This beam ties a mobile robot's two side plates together and carries its whole tail. We need 30 a year.

Take the datum at the beam's middle, on the machine's centre line. The plates' inner faces stand at 456 mm to each side, and each plate can take the beam's end up to 3 mm deep. Two tail beams, 40 mm wide and 60 mm high, are welded to its rear face at 333 mm to each side, with their tops level with its own. An electronics box of a few kilograms stands on top, held by one vertical M8 bolt at 242 mm to each side.

The worst load is a bump under the tail wheel: 1,500 N upward, 680 mm behind the beam. The two tail beams share it equally. The site is outdoors and wet.

The bump twists the beam more than it bends it: 1,500 × 0.68 / 2 = 510 N m in each end, between tail beam and side plate. An open section would be weak in twist, so I take a box tube of 6061-T6, 60 high, 40 wide and 3 mm thick. Its walls enclose 57 × 37 = 2,109 mm², which gives 510,000 / (2 × 2,109 × 3) = 40 MPa of shear. Next to a weld this alloy still yields at roughly 60 MPa in shear.

The height matches the tail beams, so their ends meet a full face. The tube is sawn to 918 mm, which puts 3 mm into each plate and locates it for welding.

At 242 mm each side a 16.1 mm hole goes through top and bottom. It takes a welded sleeve, so that the M8 bolt can't crush the walls. Both holes lie between the tail beams, outside the twisted lengths. The beam is powder coated with the welded frame.

The model, in build123d:

```python
"""Cross beam."""

from typing import NamedTuple
from build123d import *

def level(z):
    return Plane.XY.offset(z)


def side(y):
    """The side view at y: its axes are x and z, and it faces -y."""
    return Plane.XZ.offset(-y)


def end(x):
    """The end view at x: its axes are y and z, and it faces +x."""
    return Plane.YZ.offset(x)


def discs(d, at=((0, 0),)):
    with BuildSketch() as s:
        with Locations(*at):
            Circle(d / 2)
    return s.sketch


def prism(sketch, plane, start, stop):
    """A sketch laid on a plane, and drawn along its normal from start to stop."""
    return Compound([Solid.extrude(plane.offset(start) * face, plane.z_dir * (stop - start)) for face in sketch.faces()])


def cut(*shapes):
    add(list(shapes), mode=Mode.SUBTRACT)


PITCH = {3: 0.5, 4: 0.7, 5: 0.8, 6: 1, 8: 1.25, 10: 1.5}


class Holes(NamedTuple):
    """Holes of one size that go into a plane, against its normal."""

    plane: Plane
    at: list
    d: float
    depth: float
    kind: str = "drill"  # or "tap", "ream"
    blind: bool = False
    counterbore: tuple = ()  # diameter, depth
    fine: float = 0  # a fine thread's pitch

    @property
    def pitch(self):
        return self.fine or PITCH[self.d]

    @property
    def core(self):
        """The drill that goes first."""
        return round((self.d - (self.pitch if self.kind == "tap" else 0.2 * (self.kind == "ream"))) * 20) / 20

    @property
    def core_depth(self):
        return self.depth + self.blind * {"tap": 3 * self.pitch if self.kind == "tap" else 0, "ream": 1.5, "drill": 0}[self.kind]

    def places(self, above=0):
        """Where the screws or pins of these holes stand."""
        return [self.plane.location * Pos(x, y, above) for x, y in self.at]


def drill(*tables):
    for h in tables:
        for d, depth in [(h.d, h.depth), *[(h.core, h.core_depth)] * (h.core_depth > h.depth), *[h.counterbore] * bool(h.counterbore)]:
            cut(prism(discs(d, h.at), h.plane, -depth, 1))


SIDE_PLATE_Y = 468
SIDE_PLATE_T = 12
SPAN = 2 * (SIDE_PLATE_Y - SIDE_PLATE_T)
TUBE, TUBE_WALL, TUBE_R, BEAM_H = 40, 3, 3, 60
MOUNT_Y = 242
BUMPER_BOLTS_Y = (-420, -345, 345, 420)
SILL_SCREWS_Y = (-285, 0, 285)
POCKET = 3


class Tube(NamedTuple):
    """Box tube along x, about its middle; down and across list the holes (d, places along it) through both walls."""

    length: float
    height: float = TUBE
    down: tuple = ()
    across: tuple = ()
    width: float = TUBE
    wall: float = TUBE_WALL

    def holes(self):
        return [*[Holes(level(self.height / 2), [(x, 0) for x in at], d, self.height) for d, at in self.down], *[Holes(side(-self.width / 2), [(x, 0) for x in at], d, self.width) for d, at in self.across]]


SLEEVE_SEAT = 16.1
SILL = Tube(SPAN + 2 * POCKET, down=((SLEEVE_SEAT, sorted([*BUMPER_BOLTS_Y, *SILL_SCREWS_Y])),))
CROSS_BEAM = Tube(SILL.length, BEAM_H, ((SLEEVE_SEAT, (-MOUNT_Y, MOUNT_Y)),))
t = CROSS_BEAM

with BuildPart() as p:
    with BuildSketch(end(0)):
        RectangleRounded(t.width, t.height, TUBE_R)
        Rectangle(t.width - 2 * t.wall, t.height - 2 * t.wall, mode=Mode.SUBTRACT)
    extrude(amount=t.length / 2, both=True)
    drill(*t.holes())

result = p.part
```
